- Keeps two orbiting gear discs, and the two roller rows inside them, from rubbing on each other in a cycloidal reducer.
- All diameters are about the reducer's axis; the part turns slowly with the output.
- Discs: 5.1 mm thick each, in a gap of 10.6 mm. Both orbit by 1.1 mm, the same way round but half a turn apart, at 3,000 rpm.
- It is carried by six sleeves of 6.5 mm on a 54.5 mm circle. Six posts of 6 mm stand midway between them.
- Eccentrics sweep 34.6 mm in the middle. The rollers are 5 mm across, on a 37.4 mm circle that orbits with the discs.
- Fixed pins stand outside 68.5 mm.
- Grease all round; only light end thrust.
- 1,200 a year.

The two discs leave 0.4 mm of the gap. A 0.3 mm sheet parts them and leaves 0.1 mm for running. It must stay flat and resist wear at that thickness, so I laser-cut it from hardened spring steel strip; nothing needs heat treatment afterwards.

Six 6.8 mm holes locate it on the sleeves with 0.15 mm a side. The post holes are 8 mm, 1 mm clear all round, so the posts never compete with the sleeves for its position.

The 35.4 mm bore clears the sweeping eccentrics by 0.4 mm a side. It still laps the ends of the rollers at every point of their orbit, so the same sheet separates the roller rows. The outside, 65 mm, stays 1.75 mm inside the fixed pins.

CAD program (CadQuery, mm):

```python
"""Disc spacer."""

import cadquery as cq

SPACER_T = 0.3
SPACER_D, SPACER_BORE, SPACER_SLEEVE_HOLE, SPACER_POST_HOLE = 65, 35.4, 6.8, 8  # it parts the two rows of rollers as well as the discs
SLEEVES, CARRIER_CIRCLE, CARRIER_ANGLE = 6, 54.5, 6  # the angle is that of the first sleeve hole, from +x

spacer = (
    cq.Workplane("XY")
    .circle(SPACER_D / 2)
    .circle(SPACER_BORE / 2)
    .extrude(SPACER_T)
    .faces(">Z")
    .workplane(origin=(0, 0, 0))
    .polarArray(CARRIER_CIRCLE / 2, CARRIER_ANGLE, 360, SLEEVES)
    .hole(SPACER_SLEEVE_HOLE)
    .polarArray(CARRIER_CIRCLE / 2, CARRIER_ANGLE + 180 / SLEEVES, 360, SLEEVES)
    .hole(SPACER_POST_HOLE)
)

result = spacer
```
